A stage robot's battery pack hangs under its chassis plate and is changed by sliding it out sideways while the robot stands; design what carries it. The datum is the midpoint between two M3 threads in the plate's underside, 82 mm apart across the sliding direction. The pack is 56 mm wide, 20 high and 70 long, weighs 160 g, and lies from 30.5 mm inward to 39.5 mm outward of the datum. It is made of lithium cells in a PVC sleeve, with its long edges rounded by 8 mm and its ends by 2.5 mm. A 4 mm foam pad, 36 x 44 mm, is glued to the plate at the datum and should be squeezed by about 1 mm. A gate on another part closes the outer end; nothing else stops the pack going inward. Wheel motors leave 139 mm of width, and the floor is 53 mm below the plate. From 23 mm outward of the datum, the 2 mm foot of a switch panel lies on the plate's underside. Bumps reach 10 g. One is needed a year.

The pack needs a floor, two side guides and an inner stop, and all of them fold from one laser-cut tee of 2 mm 5052-H32.

The main strip is 44 mm wide and bends to a hat section. It is 57 mm wide inside, which leaves 0.5 mm on each side of the pack. Its height is 2 + 20 + 4 − 1.2 = 24.8 mm, so the foam is squeezed by 1.2 mm and keeps the pack from rattling.

The strip is shorter than the pack, but the pack's middle lies only 4.5 mm from the strip's, so it can't tip out. A 20 mm tongue runs on inward and turns up 12 mm, with its face 0.3 mm behind the pack.

The pack's sleeve slides over the edges of the floor, the sides and the tongue. Left square from the laser, they could cut through to the cells, so the blank is deburred, and its outline on the pack's side is chamfered by 0.5 mm before it is folded.

The ears have 4.5 mm holes for M3 screws with washers, which takes up the spread of four bends. At 10 g the pack presses with 16 N, and the squeezed foam adds to it: even a firm one, at 0.05 N/mm², gives 36 × 44 × 0.05 = 79 N. Hung from the screws, the floor then sees at most 95 × 82/4 = 1948 N mm, or about 66 MPa, and 5052-H32 yields at 160 MPa or more.

The part in CadQuery (millimetres):

```python
"""Battery tray. A channel with a stop at its inner end; the pack slides in from +y, which is outward. The origin is under the floor, 24.8 mm below the brief's datum."""

import cadquery as cq

M4_CLEAR = 4.5
SHEET, BEND_R = 2, 2
OUTER_R = BEND_R + SHEET
EDGE_BREAK = 0.5  # on the pack's side, so that no edge cuts its sleeve
PANEL_Y = 82
BATTERY, PAD, PAD_SQUEEZE = (56, 70, 20), (36, 44, 4), 1.2
BATTERY_Y = PANEL_Y - 0.5 - BATTERY[1] / 2
TRAY_W, TRAY_INSIDE, TRAY_L, TRAY_HOLES, TRAY_Y, TRAY_STOP = 44, 57, 94, 82, 42, (20, 12)
TRAY_H = SHEET + BATTERY[2] + PAD[2] - PAD_SQUEEZE
TRAY_END = BATTERY_Y - BATTERY[1] / 2 - TRAY_Y - 0.3 - SHEET / 2

near = cq.selectors.NearestToPointSelector

tongue = (
    cq.Workplane("YZ")
    .moveTo(0, 0)
    .hLineTo(TRAY_END - SHEET / 2 + OUTER_R)
    .tangentArcPoint((-OUTER_R, OUTER_R))
    .vLineTo(TRAY_STOP[1])
    .hLine(SHEET)
    .vLineTo(SHEET + BEND_R)
    .tangentArcPoint((BEND_R, -BEND_R))
    .hLineTo(0)
    .close()
    .extrude(TRAY_STOP[0] / 2, both=True)
    .edges(
        near((-TRAY_STOP[0] / 2, TRAY_END / 2, SHEET))  # the chamfer follows the sides up the bend
        + near((TRAY_STOP[0] / 2, TRAY_END / 2, SHEET))
        + near((0, TRAY_END + SHEET / 2, TRAY_STOP[1]))
    )
    .chamfer(EDGE_BREAK)
)

tray = (
    cq.Workplane("XZ")
    .moveTo(0, 0)
    .hLineTo(TRAY_INSIDE / 2 + SHEET - OUTER_R)
    .tangentArcPoint((OUTER_R, OUTER_R))
    .vLineTo(TRAY_H - OUTER_R)
    .tangentArcPoint((BEND_R, BEND_R))
    .hLineTo(TRAY_L / 2)
    .vLineTo(TRAY_H)
    .hLineTo(TRAY_INSIDE / 2 + OUTER_R)
    .tangentArcPoint((-OUTER_R, -OUTER_R))
    .vLineTo(SHEET + BEND_R)
    .tangentArcPoint((-BEND_R, -BEND_R))
    .hLineTo(0)
    .mirrorY()
    .extrude(TRAY_W / 2, both=True)
    .edges("|Z")
    .edges("<X or >X")
    .fillet(4)
    .edges(near((0, TRAY_W / 2, SHEET)))
    .chamfer(EDGE_BREAK)  # from the floor it follows the bends, up the sides and round the ears
    .union(tongue)
    .faces(">Z")
    .workplane(origin=(0, 0, 0))
    .rarray(TRAY_HOLES, 1, 2, 1)
    .hole(M4_CLEAR)
)

result = tray
```
